A dryer's controller shows its keys and displays through a front that closes a 258 x 102.4 mm cut-out in an 8 mm panel. From the cut-out's middle and the panel's face, it frames two display windows 104 x 18 mm at x ±58, y 24.5; twelve lamps 9 x 3.6 mm at x -105, -53, 10.5 and 62.5, y 8.5, 2 and -4.5; and, in rows at y -19.5 and -37, keys 14.5 mm high, five 18.5 mm wide from x -101 at 21.5 mm pitch and four 24 mm wide from x 18 at 27 mm. Behind these lie a 2 mm lens and a 1 mm key mat, 228 mm wide, then a 245 x 85 mm circuit board 12 mm back that must not bend under the keys, and a sheet tray whose sides, 246 mm apart, take M3 screws at y ±25, 6.5 mm back; the front bears half of the 3 kg controller, and 150 are built yearly.

One piece has to be the visible face, the seat for lens and keys, and the support for board and tray. I mill it from 6061-T6 and paint it, since 150 a year would not repay a casting die.

The flange, 272 x 108 x 3 mm, hides the cut-out. Behind it a 246 x 102 mm spigot drops into the cut-out with 0.2 mm above and below, so the panel's edge carries the controller's 15 N.

A 230 x 87 mm pocket leaves a 2.5 mm front wall for the windows and takes lens and key mat with 1 mm at each side. The openings have 1.6 mm corners, which a 3 mm cutter can reach.

The spigot ends 12 mm back, where the board lies on it. Corner screws alone would leave 237 mm of board free under the keys, so five 7 mm posts rise among lamps and keys, each tapped M3. The side walls are 8 mm thick, enough for the M3 threads of board and tray.

CAD program (FreeCAD, mm):

```python
"""Bezel."""

import FreeCAD as App
import Part
from FreeCAD import Vector

X = Vector(1, 0, 0)
Z = Vector(0, 0, 1)
PITCH = {3: 0.5}

BEZEL_W = 272
BEZEL_H = 108
BEZEL_T = 3
SPIGOT_W, SPIGOT_H, SPIGOT_L, BEZEL_FLOOR = 246, 102, 12, 0.5
DISPLAYS = [(x, 24.5, 104, 18) for x in (-58, 58)]
LAMPS = [(x, y, 9, 3.6) for x in (-105, -53, 10.5, 62.5) for y in (8.5, 2, -4.5)]
KEYS = [(x0 + k * step, y, wide, 14.5) for x0, step, wide, n in ((-101, 21.5, 18.5, 5), (18, 27, 24, 4)) for k in range(n) for y in (-19.5, -37)]
BEZEL_POSTS, BEZEL_POST_D = [(0, -28), *[(x, -3) for x in (-84, -42, 42, 84)]], 7
CASE_SIDE_SCREWS = [(y, -6.5) for y in (-25, 25)]
DISPLAY_SCREWS = [*[(x, y) for x in (-118.5, 118.5) for y in (-36.5, 36.5)], *BEZEL_POSTS]


def boss(d, places, along, length):
    return [Part.makeCylinder(d / 2, length, at, along) for at in places]


def drill(body, d, places, along, depth):
    return body.cut(boss(d, places, along, depth))


def tap(body, d, places, along, depth):
    """Blind tapped holes, drilled three pitches deeper than the thread."""
    body = drill(body, d, places, along, depth)
    return drill(body, round(d - PITCH[d] + 0.01, 1), places, along, depth + 3 * PITCH[d])


def level(places, z):
    return [Vector(x, y, z) for x, y in places]


def pads(windows, radius, z, height):
    """Rounded rectangles of (x, y, width, height), extruded up from z."""
    solids = []
    for x, y, wide, high in windows:
        box = Part.makeBox(wide, high, height, Vector(x - wide / 2, y - high / 2, z))
        corners = [e for e in box.Edges if e.BoundBox.XLength < 0.01 and e.BoundBox.YLength < 0.01]
        solids.append(box.makeFillet(radius, corners))
    return solids


bezel = pads([(0, 0, BEZEL_W, BEZEL_H)], 2, 0, BEZEL_T)[0]
bezel = bezel.fuse(pads([(0, 0, SPIGOT_W, SPIGOT_H)], 2, -SPIGOT_L, SPIGOT_L)).removeSplitter()
bezel = bezel.cut(pads([(0, -4, 230, 87)], 4, -SPIGOT_L, SPIGOT_L + BEZEL_FLOOR))
bezel = bezel.fuse(boss(BEZEL_POST_D, level(BEZEL_POSTS, -SPIGOT_L), Z, SPIGOT_L + BEZEL_FLOOR)).removeSplitter()
bezel = bezel.cut(pads(DISPLAYS + LAMPS + KEYS, 1.6, 0, BEZEL_T))
bezel = tap(bezel, 3, level(DISPLAY_SCREWS, -SPIGOT_L), Z, 8)
for side in (-1, 1):
    bezel = drill(bezel, 3, [Vector(side * SPIGOT_W / 2, y, z) for y, z in CASE_SIDE_SCREWS], X * -side, 9)

result = bezel.removeSplitter()
Part.show(result)
```
